One link of a robot's parallelogram lift is driven by a servo, and this is that link. With the output axis as origin and x toward the far pivot, it bolts to a flat 20 mm horn by four M3 screws on a 14 mm circle, at 45 degrees to x. The horn's own centre screw has a 5.6 mm head that stands above the horn. At x 75 it turns on a 4.94 mm brass journal, 4.8 mm long between shoulder and screw. A cross bar is fixed to its inner face by M3 screws at (46, 8) and (58, 8). Lowered, a parallel link lies 18.4 mm away on the negative y side. The servo stalls at 1.27 N m, and a knock pulls the link with 104 N. Indoor use, 10 a year.

The journal leaves room for about 4 mm of thickness with end play and sheet tolerance, so I cut it from 4 mm acrylic. The far eye is reamed to 5 mm for a 0.06 mm running fit, with a small lead-in on each face.

The arm is 14 mm wide and bows 10 mm away from the neighbouring link, which also brings it under both bar screws. The knock bends the bow with 104 x 10 / 131 = 8 MPa. At stall each horn screw carries 1270 / (4 x 7) = 45 N, and a 24 mm round hub leaves 3.3 mm of acrylic outside their 3.4 mm holes. Acrylic cracks from sharp inner corners, so the hub runs into the arm with 45 mm radii.

A 6.2 mm centre hole passes the horn screw's head. The horn is therefore fixed to the servo first, and the link comes off without disturbing it.

CAD program (CadQuery, mm):

```python
"""Crank. The left upper link."""

from math import cos, radians, sin, sqrt

import cadquery as cq

M3_CLEAR = 3.4
SIDES = (1, -1)  # toward the far pivot, toward the horn
LEAD_IN = 0.3
LINK_L, LINK_W, LINK_T, LINK_BOW = 75, 14, 4, 10
PIVOT_D = 5
CRANK_HUB_D, CRANK_BLEND, CRANK_PILOT = 24, 45, 6.2
BAR_AT = (52, 8)
BAR_PITCH = 12
BAR_HOLES = [(BAR_AT[0] + s * BAR_PITCH / 2, BAR_AT[1]) for s in SIDES]
HORN_PCD = 14

HORN_HOLES = [(HORN_PCD / 2 * cos(radians(a)), HORN_PCD / 2 * sin(radians(a))) for a in range(45, 360, 90)]

BOW_R = ((LINK_L / 2) ** 2 + LINK_BOW**2) / (2 * LINK_BOW)
BOW_CENTRE = cq.Vector(LINK_L / 2, LINK_BOW - BOW_R)


def blend_ends(side):
    """Where the blend touches the hub and the link's edge; side is 1 outside the bow, -1 inside."""
    hub_r = CRANK_HUB_D / 2
    edge_r = BOW_R + side * LINK_W / 2
    from_hub = hub_r + CRANK_BLEND
    from_bow = edge_r + side * CRANK_BLEND
    along = (from_hub**2 + BOW_R**2 - from_bow**2) / (2 * BOW_R)
    across = sqrt(from_hub**2 - along**2)
    u = BOW_CENTRE.normalized()
    centre = u * along + cq.Vector(-u.y, u.x) * across
    on_hub = centre * (hub_r / from_hub)
    on_link = BOW_CENTRE + (centre - BOW_CENTRE) * (edge_r / from_bow)
    return (on_hub.x, on_hub.y), (on_link.x, on_link.y)


def crank_plan():
    """From the root at the origin to the tip on x, bowed toward +y."""
    r = LINK_W / 2
    dx, dy = r * BOW_CENTRE.x / BOW_R, -r * BOW_CENTRE.y / BOW_R
    hub_top, link_top = blend_ends(1)
    hub_bottom, link_bottom = blend_ends(-1)
    return (
        cq.Workplane("XY")
        .moveTo(*link_top)
        .threePointArc((LINK_L / 2, LINK_BOW + r), (LINK_L + dx, dy))
        .tangentArcPoint((LINK_L - dx, -dy), relative=False)
        .tangentArcPoint(link_bottom, relative=False)
        .tangentArcPoint(hub_bottom, relative=False)
        .tangentArcPoint(hub_top, relative=False)
        .tangentArcPoint(link_top, relative=False)
        .close()
    )


def pivot_bores(body, *places):
    """Reamed, with a lead-in on both faces."""
    for x in places:
        for face in (">Z", "<Z"):
            body = (
                body.faces(face)
                .workplane(origin=(x, 0, 0))
                .cskHole(PIVOT_D, PIVOT_D + 2 * LEAD_IN, 90)
            )
    return body


crank = crank_plan().extrude(LINK_T)
crank = pivot_bores(crank, LINK_L)
crank = (
    crank.faces(">Z")
    .workplane(origin=(0, 0, 0))
    .hole(CRANK_PILOT)  # passes the horn screw's head
    .faces(">Z")
    .workplane(origin=(0, 0, 0))
    .pushPoints(HORN_HOLES + BAR_HOLES)
    .hole(M3_CLEAR)
)

result = crank
```
